Last gear of a small gearbox, and the shaft that carries the car's wheel. Measure z along its axis, outward from the gearbox's parting plane.

- Driven by a 13-tooth pinion, z 5.1 to 7.7, at 11.25 centres: module 0.5, 20 degrees, shift +0.25.
- Below it, another gear's boss, 5 across, ends at z 5.5.
- A 2 mm steel pin enters from below to z 9.8 ±0.5 and must turn with it.
- Case bearing: bore 5.66, z 7.8 to 10.1, with a thrust face 8 across at z 7.8.
- Wheel: its pocket takes a 5.4 shaft with flats 3.7 apart over the last 3 mm, to z 20. A 2.2 mm self-tapping screw holds it, reaching 4.6 into the shaft.
- Held wheel: 40 N mm. Side load 0.5 N at z 18.8.
- 200,000 a year, greased.

Making gear and shaft as one acetal moulding avoids a joint that would have to carry the 40 N mm. The pinion and centres ask for 32 teeth. The wheel is 1.9 mm thick, and at stall its teeth see 40 / 8 = 5 N.

Above the wheel a collar 7.6 mm across runs against the case with 0.1 mm of play. The journal is 5.52 mm in the 5.66 mm bore. Beyond the bearing the shaft gets its flats and tapers with the mould's draft down to the true 5.4 x 3.7 mm, which it holds over the last 3.7 mm. That covers the wheel's 3 mm pocket.

The steel pin is pressed into a 1.97 mm bore from below. The bore is 4.8 mm deep, so a pin 0.5 mm too long still does not touch its floor. From the other end an 8.3 mm deep pilot, 1.8 mm at its mouth, takes the wheel's screw, and 1.3 mm of solid acetal stays between the two holes.

The part in CadQuery (millimetres):

```python
"""Output gear."""

import math
import cadquery as cq

DRAFT = 0.6  # on moulded walls; gear teeth, seats and short faces have none
SLOPE = math.tan(math.radians(DRAFT))
WHEEL_ANGLE = 36
CASE_WALL = 1.3
RING_D = 8
PIN_L = 18
PIN_FOOT = -8.4
PIN_SEAT = 1.97
LEAD_IN = 0.3
PIN_SPARE = 0.6  # room beyond each pin's end, as ISO 8734 holds this length to 0.5 either way
MODULE, PRESSURE_ANGLE = 0.5, 20
SHIFT, BACKLASH = 0.25, 0.1  # the pinions are shifted out and the wheels in; the backlash comes off the wheels
WHEEL_TEETH = 32
END_PLAY = 0.1
OUTPUT_Z = (5.6, 7.5, 7.7, 10.6, 20)  # wheel from and to, collar, journal, shaft end
AXLE_PIN_TOP = PIN_FOOT + 2 * END_PLAY + PIN_L  # the output gear is pressed onto the standing pin until it stops on the second gear
AXLE_PIN_ROOM = AXLE_PIN_TOP + PIN_SPARE  # the floor of its bore in the output gear
SHAFT_D = 5.4
SHAFT_FLATS = 3.7
SHAFT_PILOT = 1.8
JOURNAL_D = 5.52


def flatted(d, flats, z):
    x, y = math.sqrt(d**2 - flats**2) / 2, flats / 2
    return (
        cq.Workplane("XY", origin=(0, 0, z))
        .moveTo(-x, -y)
        .lineTo(x, -y)
        .threePointArc((d / 2, 0), (x, y))
        .lineTo(-x, y)
        .threePointArc((-d / 2, 0), (-x, -y))
        .close()
    )


def tooth_half_angle(teeth, shift, radius):
    """Half the angle that an involute tooth fills at that radius."""
    pressure, thinned = math.radians(PRESSURE_ANGLE), BACKLASH if shift < 0 else 0
    local = math.acos(min(MODULE * teeth / 2 * math.cos(pressure) / radius, 1))
    at_pitch = (math.pi / 2 + 2 * shift * math.tan(pressure) - thinned / MODULE) / teeth
    return at_pitch + (math.tan(pressure) - pressure) - (math.tan(local) - local)


def tip_radius(teeth, shift):
    return MODULE * (teeth / 2 + shift + 1)


def gear_outline(teeth, shift, z, phase=0):
    """Involute teeth at height z, the first on the x axis unless turned by phase."""
    tip = tip_radius(teeth, shift)
    root = tip - 2.25 * MODULE
    start = max(MODULE * teeth / 2 * math.cos(math.radians(PRESSURE_ANGLE)), root)
    flank = [start + (tip - start) * f for f in (0, 0.4, 1)]

    def point(k, radius, side):
        angle = math.radians(phase) + 2 * math.pi * k / teeth + side * tooth_half_angle(teeth, shift, radius)
        return radius * math.cos(angle), radius * math.sin(angle)

    outline = cq.Workplane("XY", origin=(0, 0, z)).moveTo(*point(0, root, -1))
    for k in range(teeth):
        rise, fall = ([point(k, r, side) for r in flank] for side in (-1, 1))
        if k > 0:
            outline = outline.lineTo(*point(k, root, -1))
        if start > root:
            outline = outline.lineTo(*rise[0])
        outline = outline.threePointArc(rise[1], rise[2]).lineTo(*fall[2]).threePointArc(fall[1], fall[0])
        if start > root:
            outline = outline.lineTo(*point(k, root, 1))
    return outline.close()


foot, face, collar, journal, end = OUTPUT_Z
grown, pilot = JOURNAL_D - SHAFT_D, end - AXLE_PIN_ROOM - CASE_WALL

gear = (
    gear_outline(WHEEL_TEETH, -SHIFT, foot, -WHEEL_ANGLE)
    .extrude(face - foot)
    .union(cq.Workplane("XY", origin=(0, 0, face)).circle(RING_D / 2 - 0.2).extrude(collar - face))
    .union(cq.Workplane("XY", origin=(0, 0, face)).circle(JOURNAL_D / 2).extrude(journal - face))
    .union(flatted(JOURNAL_D, SHAFT_FLATS + grown, journal).extrude(grown / 2 / SLOPE, taper=DRAFT))
    .union(flatted(SHAFT_D, SHAFT_FLATS, journal).extrude(end - journal))
    .faces(">Z")
    .edges()
    .chamfer(LEAD_IN)
)

# for the hub screw
screw_hole = (
    cq.Workplane("XZ")
    .polyline([
        (0, end - pilot),
        (SHAFT_PILOT / 2 - SLOPE * pilot, end - pilot),
        (SHAFT_PILOT / 2, end),
        (0, end),
    ])
    .close()
    .revolve(360, (0, 0), (0, 1))
)

# for the axle's pin
pin_bore = (
    cq.Workplane("XZ")
    .polyline([
        (0, foot),
        (PIN_SEAT / 2 + LEAD_IN, foot),
        (PIN_SEAT / 2, foot + LEAD_IN),
        (PIN_SEAT / 2, AXLE_PIN_ROOM),
        (0, AXLE_PIN_ROOM),
    ])
    .close()
    .revolve(360, (0, 0), (0, 1))
)

result = gear.cut(screw_hole).cut(pin_bore)
```
